An air cylinder's end cushion needs a hand-set restrictor, 4,000 a year, that can shut a 2.5 mm throat, open it wide, and stay sealed and captive against 8 bar at every setting. Measured down from the block's top face, its hole has a 5/16-24 thread from 3.2 to 12.1 mm, a smooth 6 mm bore from 14.5 to 21.5 mm and the throat at 22.7 mm; air enters the bore from the side between 18.5 and 21 mm, and a snap ring of 0.8 mm wire sits in an 8 mm bore at 2.4 mm. A screwdriver reaches it from above, nothing may stand proud of the block, and the stock O-ring is 3.5 × 1.5 mm.

Everything is round about one axis, so the needle is turned from free-cutting steel, slotted and blackened. It is 20.2 mm long and normally stands 3.9 mm below the face.

The cone narrows from 3.5 to 1.2 mm over 4.3 mm. From the normal position, one turn in, 1.06 mm, brings its 2.5 mm diameter to the throat and shuts it.

The O-ring sits above the side inlet, in a groove 3.66 mm at the root and 2 mm wide. That leaves 1.17 mm for a 1.5 mm cord, a squeeze of 22%, and its friction also holds the setting. The land around it is 5.85 mm, an easy fit in the bore.

The thread is 5.6 mm long. About 1.3 turns out, its 0.4 mm top chamfer meets the snap ring while the O-ring is still in the smooth bore. Air at 8 bar pushes with only 23 N. The slot is 1.2 mm wide and 1.6 mm deep.

The part in CadQuery (millimetres):

```python
"""Cushion needle, measured down from its own top at z = 0, which normally stands 3.9 below the block's top face. One turn in from where it stands, its cone shuts the throat; a turn and a quarter out it is wide open, still sealed, and meets its snap ring."""

import cadquery as cq

LEAD_IN = 0.4  # chamfer on bores and shaft ends
SLOT_W, SLOT_H = 1.191, 1.6  # 3/64 screwdriver slots
NEEDLE_D = 7.938
CORD_GROOVE_W = 2.0
CORD_GROOVE_H = 1.17
NEEDLE_BORE = 6
NEEDLE_THREAD_L = 5.6
NEEDLE_LAND_D = 5.85
NEEDLE_GROOVE, NEEDLE_STEM, NEEDLE_CONE, NEEDLE_L = 11.6, 14.4, 15.9, 20.2
NEEDLE_STEM_D, NEEDLE_TIP_D = 3.5, 1.2
NEEDLE_ROOT = NEEDLE_BORE - 2 * CORD_GROOVE_H


def half_section(*points):
    """Half the section of a round piece, as (radius, z) points, to be revolved about Z."""
    return cq.Workplane("XZ").polyline(points).close()


def groove(inner_d, outer_d, start, width):
    """Half the section of a ring or a ring groove."""
    return half_section((inner_d / 2, start), (outer_d / 2, start), (outer_d / 2, start + width), (inner_d / 2, start + width))


shank = half_section(
    (0, 0), (NEEDLE_LAND_D / 2, 0), (NEEDLE_LAND_D / 2, LEAD_IN - NEEDLE_STEM),
    (NEEDLE_LAND_D / 2 - LEAD_IN, -NEEDLE_STEM), (NEEDLE_STEM_D / 2, -NEEDLE_STEM),
    (NEEDLE_STEM_D / 2, -NEEDLE_CONE), (NEEDLE_TIP_D / 2, -NEEDLE_L), (0, -NEEDLE_L),
).revolve(360, (0, 0, 0), (0, 1, 0))
cord_groove = groove(
    NEEDLE_ROOT, NEEDLE_D, -NEEDLE_GROOVE - CORD_GROOVE_W, CORD_GROOVE_W
).revolve(360, (0, 0, 0), (0, 1, 0))
slot = cq.Workplane("XY").rect(2 * NEEDLE_D, SLOT_W).extrude(-SLOT_H)

needle = (
    cq.Workplane("XY")
    .circle(NEEDLE_D / 2)
    .extrude(-NEEDLE_THREAD_L)
    .edges("%CIRCLE")
    .chamfer(LEAD_IN)
    .union(shank)
    .cut(cord_groove)
    .cut(slot)
)

result = needle
```
